A survey quadcopter's four arms are 16 mm square tubes, held at their roots between two flat frame plates. This part joins one arm to both plates. Lengths run outward from the arm's inner end, and offsets are from its axis.

- Plates: inner faces 24 mm apart, centred on the arm.
- Two M3 bolts pass vertically through plates and arm at 8 and 36 mm.
- M3 frame screws enter from above and below at 14 mm, offset 11 mm to one side. An M3 screw that carries the battery rail enters from below at 30 mm, same offset.
- The offset side is left on two arms and right on the other two. One piece must serve all.
- Load: 70 N upward at 307 mm in a hard landing; up to 38 N down on the rail screw.
- Room: 50 mm long, 14.2 mm to the offset side, 8.2 mm to the other.
- 600 a year.

The landing load decides the grip length. Over 45 mm, 70 N acting 262 mm beyond the block's mouth gives 70 × 262 / 45 = 410 N at the arm's inner end. A C-section milled from 6061-T6 carries this. Its two flanges, just under 4 mm thick, lie flat against the frame plates, which back them.

The slot is 16.1 mm high. The tube slides in easily, and because one side is open the two bolts can pull the flanges down onto it. Small chamfers break the slot's long edges on the open side.

The closed side is a 6 mm web, reaching 14 mm from the axis and so inside the room given. The offset screws go into it, with 1.5 mm of metal on each side of an M3 thread. The section is symmetrical about mid-height and both web holes are threaded from both faces. Turned over, the same block therefore fits the opposite hand.

CAD program (CadQuery, mm):

```python
"""Root block. A C that grips the arm's root; x runs along the arm, and it is turned over for the other hand."""

import cadquery as cq

M3_CLEAR = 3.4
LEAD_IN = 0.3
ARM = 16
ARM_OFFSET = 7.5  # each arm passes the centre on the side of the nose or tail
ROOT_STATION = 72
CORNER_STATION = 117
ROOT_BOLTS = (80, 108)
WEB_SCREWS = (86, 102)
BLOCK_H, BLOCK_WEB, BLOCK_SLOT = 24, 6, ARM + 0.1
WEB_OFFSET = ARM_OFFSET + ARM / 2 + BLOCK_WEB / 2
BLOCK_L = CORNER_STATION - ROOT_STATION
WEB_Y = WEB_OFFSET - ARM_OFFSET

block = (
    cq.Workplane("YZ")
    .moveTo(BLOCK_WEB / 2, 0)
    .rect(ARM + BLOCK_WEB, BLOCK_H)
    .extrude(BLOCK_L)
    .moveTo(0, 0)
    .rect(ARM, BLOCK_SLOT)
    .cutBlind(BLOCK_L)
)
lips = block.edges("|X").edges("<Y").filter(lambda e: abs(e.Center().z) < BLOCK_H / 2 - 1)
block = lips.chamfer(LEAD_IN)
block = (
    block.copyWorkplane(cq.Workplane("XY", origin=(0, 0, BLOCK_H / 2)))
    .pushPoints([(s - ROOT_STATION, 0) for s in ROOT_BOLTS])
    .hole(M3_CLEAR)
    .pushPoints([(s - ROOT_STATION, WEB_Y) for s in WEB_SCREWS])
    .hole(3)
)

result = block
```
